- Job: hold an unload nest at a fixed height, where a gripper or the next machine takes finished discs.
- Datum: post axis, z = 0 at the deck.
- Below: a steel foot plate, top face at z = 12.
- Above: the nest, underside at z = 225, with an 11 mm centre hole. Its M10 screw reaches 18 mm below that face.
- A fixed mesh cover at z = 138 to 140 has a 54 mm opening round the axis.
- Loads: a 15 kg disc set down gently; 700 N sideways at z = 260 if one gripper jaw lands before the other.
- The nest must not move noticeably under that push.
- Indoors, dry chips.
- 12 a year.

A plain column is enough: bright round bar in mild steel, which welds to the foot, faced to 213 mm and blackened after welding.

The sideways push sets the diameter. At the foot it bends the post with 700 N × 248 mm = 174 N·m. A 50 mm bar sees 14 MPa and its top moves 0.04 mm. A 25 mm bar would also survive, at about 110 MPa, but its top would move 0.7 mm and the disc with it. 50 mm is close to the most that the mesh opening allows, with 2 mm left all round.

One M10 thread, 25 mm deep in the upper end, takes the nest's screw. Both ends are faced on the lathe, so the nest sits level without adjustment.

CAD program (CadQuery, mm):

```python
"""Nest post."""

import cadquery as cq

DECK = 820  # top of the deck above the floor
LINE_Z = 1060

SEAT_Z = LINE_Z - DECK

post = (
    cq.Workplane("XY", origin=(0, 0, 12))
    .circle(50 / 2)
    .extrude(SEAT_Z - 15 - 12)
    .cut(cq.Workplane("XY", origin=(0, 0, SEAT_Z - 15)).circle(10 / 2).extrude(-25))
)

result = post
```
